At the nose of a toy gearbox, this part turns a plug-in drill that a child fits and removes by hand. It sits on a plain 2 mm steel shaft whose end is level with the inner face of the nose wall; take that face as zero, outward positive. The wall is 1.2 mm thick with a 5.9 mm hole on the shaft's axis, and must keep the part from being pulled out. Inside, a bearing wall ends at −4.0 mm, and the room is 10.4 mm wide. The drill's shank is a hexagon, 2.96 mm across flats and 4.6 mm long, slightly tapered. Speed is 115 rpm and stall torque about 3.7 mN·m. 100,000 a year.

Pulling the drill out mustn't take the coupling with it, so a 9.4 mm flange sits behind the 5.9 mm hole, 0.2 mm off the wall. The body is 5.6 mm across and turns in that hole. The inner end also stops 0.2 mm short of the bearing wall.

The shaft's seat is blind and 3.8 mm deep. At 1.99 mm it mainly centres the shaft; three ribs, crushed by 0.05 mm each, do the gripping. Outside, a hexagon socket of 3 mm across flats goes 5 mm deep, enough for the 4.6 mm shank, and three more ribs keep the drill in. Between the two seats 1.2 mm of solid remains.

I mould it in ABS. The mould parts at the flange, with the shaft's pin on one side and the hexagon's on the other, so it needs no slides.

CAD program (build123d, mm):

```python
"""Drill coupling. Z runs outward along the shaft's axis; the brief's zero, the inner face of the nose wall, lies at Z = 36.8. The hexagon socket takes the drill, and its ribs keep it in."""

import math
from build123d import *

DRAFT = 1  # degrees
FINE_DRAFT = 0.6  # on the body, the hexagon socket and the socket's ribs
RIB_PLAY, RIB_CRUSH, RIB = 0.04, 0.05, 0.3  # ribbed presses: the seat is clear by the first, and V ribs of this side are crushed by the second
LEAD = 0.3  # lead-in chamfers
SHAFT_D = 2
SHAFT_LENGTH = 18
DRILL_START = 18.8
COUPLING_D, COUPLING_FLANGE_D, COUPLING_SOCKET_AF = 5.6, 9.4, 3
COUPLING_GRIP = 0.01  # its seat only centres the shaft; the ribs hold it
COUPLING_STATIONS = (33, 35.5, 36.6, 38, 43)  # hub, flange from and to, floor of the socket, mouth


def polar(radius, angle, centre=(0, 0)):
    return (centre[0] + radius * math.cos(math.radians(angle)), centre[1] + radius * math.sin(math.radians(angle)))


def outline(points, radius=0, wall=0):
    """A closed sketch, or what a wall leaves inside it. A third number at a point bows the edge that leaves it by that sagitta."""
    with BuildSketch() as sketch:
        with BuildLine():
            for a, b in zip(points, [*points[1:], points[0]]):
                SagittaArc(a[:2], b[:2], a[2]) if len(a) > 2 else Line(a, b[:2])
        make_face()
        if wall:
            offset(amount=-wall, kind=Kind.INTERSECTION)
        if radius:
            fillet(sketch.vertices(), radius)
    return sketch.sketch


def oblong(at, width, height, radius=0, angle=0):
    with BuildSketch() as sketch:
        with Locations(at):
            RectangleRounded(width, height, radius, rotation=angle) if radius else Rectangle(width, height, rotation=angle)
    return sketch.sketch


def hexagon(across_flats):
    with BuildSketch() as sketch:
        RegularPolygon(across_flats / 2, 6, major_radius=False)
    return sketch.sketch


def prism(shape, z0, z1, angle=DRAFT, mode=Mode.ADD):
    """The sketch at z0, narrowing toward z1 by the draft angle."""
    root = Plane((0, 0, z0), z_dir=(0, 0, z1 - z0))
    with BuildPart() as feature:
        extrude(Plane.XY.offset(z0) * shape, abs(z1 - z0), dir=root.z_dir)
        if angle:
            draft([face for face in feature.faces() if abs(face.normal_at().Z) < 0.5], root, angle)
    add(feature.part, mode=mode)


def boss(at, d, z0, z1, draft=FINE_DRAFT, tip=0, mouth=0, land=0, mode=Mode.ADD):
    """A round boss, d across at z0 and narrowing toward z1. tip: a chamfer at z1; mouth: a flare at z0; land: a parallel length at z0."""
    way, length = math.copysign(1, z1 - z0), abs(z1 - z0)
    drafted = length > land + tip + 0.1
    end = d / 2 - (length - land) * math.tan(math.radians(draft if drafted else 0))
    root = [(d / 2 + mouth, z0), (d / 2, z0 + way * mouth)] if mouth else [(d / 2, z0)]
    if land and drafted:
        root.append((d / 2, z0 + way * land))
    top = [(end, z1 - way * tip), (end - tip, z1)] if tip else [(end, z1)]
    return revolve(Pos(*at) * (Plane.XZ * outline([(0, z0), *root, *top, (0, z1)])), Axis((*at, 0), (0, 0, 1)), mode=mode)


def bore(at, d, z0, z1, draft=0, mouth=LEAD):
    """A hole that is entered at z0."""
    boss(at, d, z0, z1, draft=draft, mouth=mouth, mode=Mode.SUBTRACT)


def crush_ribs(tips, z0, z1, angle=0):
    """V ribs from z0 to z1. Each is given by the place of its edge and the way that this points."""
    for at, way in tips:
        prism(oblong(polar(-RIB / math.sqrt(2), way, at), RIB, RIB, 0, way + 45), z0, z1, angle / math.sqrt(2))


def seat_ribs(d, z0, z1, at=(0, 0), turn=0, angle=0):
    """Three ribs in the seat of a shaft that is d across at z0, and widens toward z1 by its draft angle. They yield to it, so that the hub is spared whatever the sizes scatter."""
    crush_ribs([(polar(d / 2 - RIB_CRUSH, turn + way, at), turn + way + 180) for way in (90, 210, 330)], z0, z1, angle)


hub, flange, flange_top, floor, mouth = COUPLING_STATIONS
taper = 2 * (mouth - floor) * math.tan(math.radians(FINE_DRAFT))
with BuildPart() as coupling:
    boss((0, 0), COUPLING_FLANGE_D, flange, flange_top, draft=0)
    boss((0, 0), COUPLING_D, flange, hub)
    boss((0, 0), COUPLING_D, flange_top, mouth, tip=LEAD)
    bore((0, 0), SHAFT_D - COUPLING_GRIP, hub, DRILL_START + SHAFT_LENGTH)
    seat_ribs(SHAFT_D, DRILL_START + SHAFT_LENGTH, hub + 2 * LEAD)
    prism(hexagon(COUPLING_SOCKET_AF), mouth, floor, FINE_DRAFT, Mode.SUBTRACT)
    seat_ribs(COUPLING_SOCKET_AF - RIB_PLAY - taper, floor, mouth - 2 * LEAD, angle=FINE_DRAFT)

result = coupling.part
```
